This piece turns an exoskeleton's knee gearbox into a shin: flange on one side, tube on the other. Datum: knee axis on the output flange, measuring inward.

Flange: 20 mm spigot, 2.5 mm proud; four 8 mm pins, 2.7 mm proud, and eight M5 threads, all at radius 19.2, the pins at 0, 90, 180 and 270° and the threads at ±33, ±63, ±117 and ±147° from the shin's line. Flush round the flange lies the output bearing's inner ring, 50 mm inside and 57 outside, which this piece must clamp. The gearbox housing, 82 mm outside, ends 5 mm inward. A 55 mm lip seal runs from 0 to 5 mm inward. The shin tube, 25 mm outside, lies 23 mm inward, square to the axis, and starts 22.5 mm from it. A cable end of 11 mm must enter the tube from the knee side. In the tube's outward side, 48 mm from the axis, a 4.1 mm hole leads to an M4 thread in its liner.

The knee turns 120°. Half a degree past each end, the arm meets pads 17 mm off lines at ±60.5°, 26 to 36 mm along them and 8 to 22 mm inward. Elsewhere, fixed lugs and their pads leave a radius of 31 mm. A cover is held by one M4 on the axis.

It takes 225 N m at kerbs, many times a day, in all weathers. Now and then it may see 319 N m, at which the knee's brake slips. Two per machine, 200 a year.

The tube lies 23 mm off the flange, so the load steps sideways as well as bending the knee. I mill the head from 7075 rather than weld it, since a weld would soften the very place that works hardest.

The tube sits 33.5 mm deep in a block 34 mm wide and 31 thick, bonded and pinned by a cross screw. At 225 N m the socket's edges press with about 45 MPa, and at the brake's 319 N m with about 64, both far under the 500 or so at which 7075 yields. The block's sides are parallel and 17 mm from the centre, so they meet the pads flat. A 14 mm hole behind the socket lets the cable in.

Behind its 7.5 mm boss, the hub is only 5 mm thick. Two ribs, 3.5 mm wide, stand on its rim and brace the socket. Where the 55 mm boss meets the arm, a 2 mm radius and a slope replace the sharp corner, because daily kerbs make this a fatigue part.

The model, in FreeCAD:

```python
"""Shank head. x runs from the knee axis down the shin; the output flange's face lies at z = -26, and inward is -z."""

from math import cos, radians, sin, sqrt, tan
import FreeCAD as App
import Part
from FreeCAD import Vector


def polar(r, angle, x=0.0, y=0.0):
    return (x + r * cos(radians(angle)), y + r * sin(radians(angle)))


def around(r, angles, x=0.0):
    return [polar(r, a, x) for a in angles]


TUBE_Z = -49
MODULE = 0.8
SUN_TEETH = 18
PLANET_TEETH = 30
ORBIT = MODULE * (SUN_TEETH + PLANET_TEETH) / 2
PLANET_ANGLES = (0, 90, 180, 270)
PIN_D = 8
PIN_Z = -28.7
PLANET_PINS = around(ORBIT, PLANET_ANGLES)
PIN_SOCKET = PIN_D + 0.03
FLANGE_SCREWS, FLANGE_HEAD, FLANGE_D, SPIGOT_D = around(ORBIT, [side * a for side in (-1, 1) for a in (33, 63, 117, 147)]), 9, 55, 20
ROLLER_Z = -26
ARM_Z = -33.5
HUB_Z = -38.5
CORNER = 3.3
ARM_ROOT = 21
HEAD_END = 56
HEAD_WIDTH = 34
HEAD_SCREW = 48
CROSS_HOLE = 4.1
HEAD_RIB_START, HEAD_RIB_BORE = -12, 48  # two ribs round the hub's rim brace the tube's socket
COVE_R, COVE_RISE, COVE_RUN = 2, 1.3, 5  # the flange's boss runs out into the arm by a radius and a slope
UPPER_D = 25
UPPER_TUBE = (22.5, 330)
CLEARANCE = {2: 2.4, 2.5: 2.9, 3: 3.4, 4: 4.5, 5: 5.5, 6: 6.6, 8: 9, 10: 11}  # ISO 273
INWARD = Vector(0, 0, -1)


def outline(corners):
    """A polygon of (x, y) or (x, y, corner radius)."""
    points, ends = [Vector(c[0], c[1], 0) for c in corners], []
    for k, (corner, p) in enumerate(zip(corners, points)):
        if len(corner) < 3:
            ends.append((p, None, p))
            continue
        a = (points[k - 1] - p).normalize()
        b = (points[(k + 1) % len(points)] - p).normalize()
        half, r = a.getAngle(b) / 2, corner[2]
        middle = p + (a + b).normalize() * (r / sin(half) - r)
        ends.append((p + a * (r / tan(half)), middle, p + b * (r / tan(half))))
    edges = []
    for k, (start, middle, end) in enumerate(ends):
        edges.append(Part.LineSegment(ends[k - 1][2], start).toShape())
        if middle is not None:
            edges.append(Part.Arc(start, middle, end).toShape())
    return Part.Face(Part.Wire(edges))


def patch(x0, x1, y0, y1, r):
    return outline([(x, y, r) for x, y in ((x0, y0), (x1, y0), (x1, y1), (x0, y1))])


def flipped(p):
    return Vector(p.x, -p.y, p.z)


def round_end(r, centre, start, corner):
    """An arc of radius r about the origin, joined at both ends by corner arcs; centre and start are those of the upper one."""
    end = Vector(centre).normalize() * r
    middle = centre + ((start - centre) + (end - centre)).normalize() * corner
    return [
        Part.Arc(start, middle, end).toShape(),
        Part.Arc(end, Vector(-r, 0, 0), flipped(end)).toShape(),
        Part.Arc(flipped(end), flipped(middle), flipped(start)).toShape(),
    ]


def layer(face, z0, z1):
    return face.translated(Vector(0, 0, z0)).extrude(Vector(0, 0, z1 - z0))


def hole(mouth, d, depth, inward=INWARD):
    return Part.makeCylinder(d / 2, depth, mouth, inward)


def seat(mouth, d, depth, inward=INWARD):
    """A bore with a lead-in."""
    return hole(mouth, d, depth, inward).fuse(Part.makeCone(d / 2 + 0.4, d / 2, 0.4, mouth, inward))


def bevelled(prism, z, size):
    """A prism with its edge at z chamfered."""
    return prism.makeChamfer(size, [e for e in prism.Edges if abs(e.CenterOfMass.z - z) < 0.01])


def cove_section():
    r = FLANGE_D / 2
    section = outline([(0, ARM_Z), (r + COVE_RUN, ARM_Z), (r, ARM_Z + COVE_RISE, COVE_R), (r, ARM_Z + 2 * COVE_R), (0, ARM_Z + 2 * COVE_R)])
    return section.rotated(Vector(0, 0, 0), Vector(1, 0, 0), 90)


def head_plan():
    """The flange's disc, blended into the arm."""
    r, side, end, blend = FLANGE_D / 2, HEAD_WIDTH / 2, HEAD_END - 2, 6.5
    centre = Vector(sqrt((r + blend) ** 2 - (side + blend) ** 2), side + blend, 0)
    start = Vector(centre.x, side, 0)
    bar = Part.makePolygon([flipped(start), Vector(end, -side, 0), Vector(end, side, 0), start])
    return Part.Face(Part.Wire(bar.Edges + round_end(r, centre, start, blend)))


def head_ribs():
    r, x = HEAD_RIB_BORE / 2, ARM_ROOT - CORNER
    centre = Vector(x, sqrt((r - CORNER) ** 2 - x ** 2), 0)
    start = Vector(ARM_ROOT, centre.y, 0)
    wall = Part.LineSegment(flipped(start), start).toShape()
    between = Part.Face(Part.Wire([wall] + round_end(r, centre, start, CORNER)))
    room = Part.makeBox(HEAD_END - HEAD_RIB_START, 2 * FLANGE_D, HUB_Z - TUBE_Z + 2, Vector(HEAD_RIB_START, -FLANGE_D, TUBE_Z - 1))
    return layer(head_plan(), TUBE_Z, HUB_Z).common(room).cut(layer(between, TUBE_Z - 1, HUB_Z + 1))


cove = cove_section().revolve(Vector(0, 0, 0), Vector(0, 0, 1), 360)
cove = cove.common(layer(head_plan(), ARM_Z, ROLLER_Z))

# The boss that clamps the output bearing's inner ring and runs in its seal
flange = bevelled(Part.makeCylinder(FLANGE_D / 2, ROLLER_Z - ARM_Z, Vector(0, 0, ARM_Z)), ROLLER_Z, 0.4)

bottom = 2 * TUBE_Z - ARM_Z
head = bevelled(layer(patch(ARM_ROOT, HEAD_END, -HEAD_WIDTH / 2, HEAD_WIDTH / 2, 2), bottom, ARM_Z), bottom, 1)
for body in (layer(head_plan(), HUB_Z, ARM_Z), head_ribs(), cove, flange):
    head = head.fuse(body).removeSplitter()

cuts = [seat(Vector(0, 0, ROLLER_Z), SPIGOT_D, 3)]
cuts += [seat(Vector(x, y, ROLLER_Z), PIN_SOCKET, ROLLER_Z - PIN_Z + 0.8) for x, y in PLANET_PINS]
cuts += [hole(Vector(x, y, ROLLER_Z), CLEARANCE[5], ROLLER_Z - HUB_Z) for x, y in FLANGE_SCREWS]
cuts += [hole(Vector(x, y, ARM_Z), FLANGE_HEAD, ARM_Z - HUB_Z) for x, y in FLANGE_SCREWS]
cuts.append(hole(Vector(0, 0, ROLLER_Z), 4, ROLLER_Z - HUB_Z))
cuts.append(seat(Vector(HEAD_END, 0, TUBE_Z), UPPER_D + 0.1, HEAD_END - UPPER_TUBE[0], Vector(-1, 0, 0)))
cuts.append(hole(Vector(ARM_ROOT, 0, TUBE_Z), 14, UPPER_TUBE[0] - ARM_ROOT, Vector(1, 0, 0)))
cuts.append(hole(Vector(HEAD_SCREW, 0, ARM_Z), CROSS_HOLE, ARM_Z - TUBE_Z))
for tool in cuts:
    head = head.cut(tool)

result = head.removeSplitter()
Part.show(result)
```
